Two ball-guided blocks, 110 mm apart, carry a slide's table inside a U-rail. This is the undriven one. Datum: x from its middle, y from the rail's centre line, z from the rail's base.

- Rail: walls y ±30, floor z 12.
- Ball rows: 5.556 mm balls, centres y ±29.3, z 19.5 and 30.5, touching at 45 degrees; they return at y ±20.3.
- End caps: with seals and screw heads, 14.15 mm at each end. M3 screws at y ±13, z 23, in 5 mm sleeves that enter 2.5 mm.
- Side seals: 2 mm slots, 2.5 deep, z 37.5.
- Ball retainers: 2 mm pegs, 2.5 long, in the sides at x ±20, z 25.
- Table: seat z 46, M6 on 46 (x) × 30; its ribs stand 47.8 apart, 1.5 deep.
- A 15 mm screw passes at z 31.5, untouched.

Load: 700 N down or 24.5 N m of roll. 1,000 a year.

Hard raceways and a tough body with tapped holes point to a carburised steel, so I choose 16MnCr5. The block is milled, carburised, form-ground in its raceways and blackened.

At 81 mm long, it leaves 0.7 mm between the facing screw heads of the two blocks. It is 57.6 mm wide and starts at z 13.5, which clears the walls by 1.2 mm and the floor by 1.5 mm. The top pad is 47.5 mm wide, to fit between the table's ribs.

The raceways are arcs of 2.9 mm radius, 0.52 of the ball's diameter. They fall away by 0.02 mm between 6 mm and 1 mm from each end, so a ball takes up its load gradually; the last 1 mm is a lead-in that opens to 0.3 mm. The 6 mm return bores pass the balls with 0.44 mm to spare. Roll loads two rows at a 16.8 mm lever: 24,500 / (2 × 16.8) = 730 N a row. A plain 17 mm bore clears the screw by 1 mm all round.

The part in CadQuery (millimetres):

```python
"""Follower block."""

import math
import cadquery as cq

ENTRY, ENTRY_L = 0.3, 1  # lead-in for balls, at both ends of a block's raceways
GUIDE_BALL = 5.556  # 7/32 inch
ROW_Y, ROW_Z = 29.3, (19.5, 30.5)
ROW_MID = sum(ROW_Z) / 2
RACE_R = 2.9  # 0.52 of the ball's diameter
RACE_SHIFT = (RACE_R - GUIDE_BALL / 2) / math.sqrt(2)  # of each groove's centre, across and up: no play, with balls picked in steps of 2 um
CROWN, CROWN_L = 0.02, 6  # a block's raceways fall away at both ends, so that a ball takes up its load gradually
TURN_R, RETURN_D = 4.5, 6  # the balls' half circle in a cap, and their way back
RETURN_Y = ROW_Y - 2 * TURN_R
BLOCK_L = 81
BLOCK_Y = 28.8
BLOCK_BOTTOM, BLOCK_SHOULDER, BLOCK_TOP, PAD_W, BLOCK_CHAMFER = 13.5, 41.5, 46, 47.5, 1
SHOULDER_R = 1
PAD_HOLES, PAD_M, PAD_DEEP = (46, 30), 6, 9.5  # for the table
FOLLOWER_BORE = 17
SIDE_SEAL_Z, SIDE_SEAL_T, SIDE_SEAL_DEEP = 37.5, 2, 2.5  # its slot
CAP_SCREW_Y, CAP_SCREW_Z, CAP_SCREW_M, CAP_SCREW_DEEP = 13, 23, 3, 8.5
SLEEVE_L = 14
SLEEVE_SLIP = 5.03
PEG_L = 2.5
PEG_HOLE = 2
PEG_X = 20
CAP_T = 10
SEAL_T = 1.5
SLEEVE_IN = SLEEVE_L - CAP_T - SEAL_T
AXIS_Z = 31.5
PITCH = {2.5: 0.45, 3: 0.5, 4: 0.7, 5: 0.8, 6: 1}  # ISO coarse threads
TAP_DRILL = {2.5: 2.05, 3: 2.5, 4: 3.3, 5: 4.2, 6: 5}
RUN_OUT = 2.5  # pitches of drilled hole under a blind thread
SIDES = (-1, 1)

RETURNS = [(s * RETURN_Y, z) for s in SIDES for z in ROW_Z]
CAP_SCREWS = [(s * CAP_SCREW_Y, CAP_SCREW_Z) for s in SIDES]
PEGS = [(s * PEG_X, 0) for s in SIDES]


def end_face(x, way):
    """A workplane across the slide at x that looks along way; its own y is the height."""
    return cq.Workplane(cq.Plane((x, 0, 0), (0, way, 0), (way, 0, 0)))


def tapped(points, m, depth):
    """A blind thread under each current point, with its drilled run-out."""
    return points.cboreHole(TAP_DRILL[m], m, depth, depth + RUN_OUT * PITCH[m])


def raceway_line(length, crown):
    """Place along a raceway and radius, from end to end."""
    end = [(length / 2, RACE_R + ENTRY), (length / 2 - ENTRY_L, RACE_R + crown), (length / 2 - CROWN_L, RACE_R)]
    return [(-x, r) for x, r in end] + end[::-1]


def block_outline():
    """A block seen from its end, without its grooves."""
    half = [
        (BLOCK_Y - BLOCK_CHAMFER, BLOCK_BOTTOM),
        (BLOCK_Y, BLOCK_BOTTOM + BLOCK_CHAMFER),
        (BLOCK_Y, BLOCK_SHOULDER),
        (PAD_W / 2, BLOCK_SHOULDER),
        (PAD_W / 2, BLOCK_TOP),
    ]
    return half + [(-u, v) for u, v in reversed(half)]


block = (
    cq.Workplane("YZ", origin=(-BLOCK_L / 2, 0, 0))
    .polyline(block_outline())
    .close()
    .pushPoints(RETURNS)
    .circle(RETURN_D / 2)
    .extrude(BLOCK_L)
)
# lead-ins of the return holes
block = block.faces("<X or >X").edges("%CIRCLE").chamfer(0.3)
# inner corners of the shoulders
block = block.edges(
    cq.selectors.BoxSelector(
        (-1, -PAD_W / 2 - 0.2, BLOCK_SHOULDER - 0.2),
        (1, PAD_W / 2 + 0.2, BLOCK_SHOULDER + 0.2),
    )
).fillet(SHOULDER_R)

# side seal slots: they run through a block and both its caps
block = block.cut(
    cq.Workplane("YZ", origin=(-BLOCK_L / 2, 0, 0))
    .pushPoints([(s * BLOCK_Y, SIDE_SEAL_Z) for s in SIDES])
    .rect(2 * SIDE_SEAL_DEEP, SIDE_SEAL_T)
    .extrude(BLOCK_L)
)

# raceways
for s in SIDES:
    for up, z in zip(SIDES, ROW_Z):
        line = [(x, s * r) for x, r in raceway_line(BLOCK_L, CROWN)]
        groove = (
            cq.Workplane("XY", origin=(0, s * (ROW_Y + RACE_SHIFT), z + up * RACE_SHIFT))
            .polyline([(-BLOCK_L / 2, 0), *line, (BLOCK_L / 2, 0)])
            .close()
            .revolve(360, (0, 0), (1, 0))
        )
        block = block.cut(groove)

# table screws
pad = cq.Workplane("XY", origin=(0, 0, BLOCK_TOP))
block = tapped(block.copyWorkplane(pad).rarray(*PAD_HOLES, 2, 2), PAD_M, PAD_DEEP)

for s in SIDES:
    # cap screws and their sleeves
    end = end_face(s * BLOCK_L / 2, s)
    block = tapped(block.copyWorkplane(end).pushPoints(CAP_SCREWS), CAP_SCREW_M, CAP_SCREW_DEEP)
    block = (
        block.copyWorkplane(end)
        .pushPoints(CAP_SCREWS)
        .cskHole(SLEEVE_SLIP, SLEEVE_SLIP + 2 * 0.3, 90, SLEEVE_IN)
    )
    # pegs
    side = cq.Workplane(cq.Plane((0, s * BLOCK_Y, ROW_MID), (1, 0, 0), (0, s, 0)))
    block = (
        block.copyWorkplane(side)
        .pushPoints(PEGS)
        .cskHole(PEG_HOLE, PEG_HOLE + 2 * 0.3, 90, PEG_L + 0.5)
    )

block = (
    block.copyWorkplane(end_face(BLOCK_L / 2, 1))
    .pushPoints([(0, AXIS_Z)])
    .hole(FOLLOWER_BORE)
)

result = block
```
